Six AA cells in an open holder, about 175 g in all, are strapped down on a robot's circuit board, and something must bed them and keep the pack from sliding endways under its strap. From the middle of the pack, the holder's end walls have their inner faces at ±27.5 mm along the cells; strapped down, their lower edges hang 1.2 mm above the board. The three lower cells lie along lines at 0 and ±14.6 mm across, 1.25 mm above the board, and the strap's slots begin at ±21.8 mm across. A temperature sensor on the board, 20 mm along the middle cell, must face that cell directly. The part has to stay on the board when cells are changed; 2,000 are used a year.

Self-adhesive foam does both jobs and stays on the board when the pack is lifted off. It is cut on a steel-rule die, which suits a flat shape with one hole.

The sheet is 2 mm thick. Under the cells it is squeezed to 1.25 mm, and its spring-back keeps the strap taut. Elsewhere it stands up to 0.8 mm higher than the lower edges of the holder's end walls, so those walls meet its ends and the pack can't creep along.

For that, the length is 54.6 mm, which leaves 0.2 mm to each wall. The 40 mm width supports all three cell lines and stays 1.8 mm clear of the strap's slots. A 6 mm window at 20 mm from the middle opens the view from the sensor to the cell. The corners have a 3 mm radius.

The part in CadQuery (millimetres):

```python
"""Pad."""

import cadquery as cq

HOLDER_L = 58
HOLDER_WALL = 1.5
INNER = HOLDER_L / 2 - HOLDER_WALL
PAD, PAD_CORNER = (40, 2 * INNER - 0.4, 2), 3  # fits between the holder's end walls, and so stops the pack across the tie
PAD_WINDOW_Y, PAD_WINDOW_D = 20, 6  # for the charger's thermistor under the middle cell

pad = (
    cq.Workplane("XY")
    .box(*PAD, centered=(True, True, False))
    .edges("|Z")
    .fillet(PAD_CORNER)
    .cut(cq.Workplane("XY").center(0, PAD_WINDOW_Y).circle(PAD_WINDOW_D / 2).extrude(PAD[2]))
)

result = pad
```
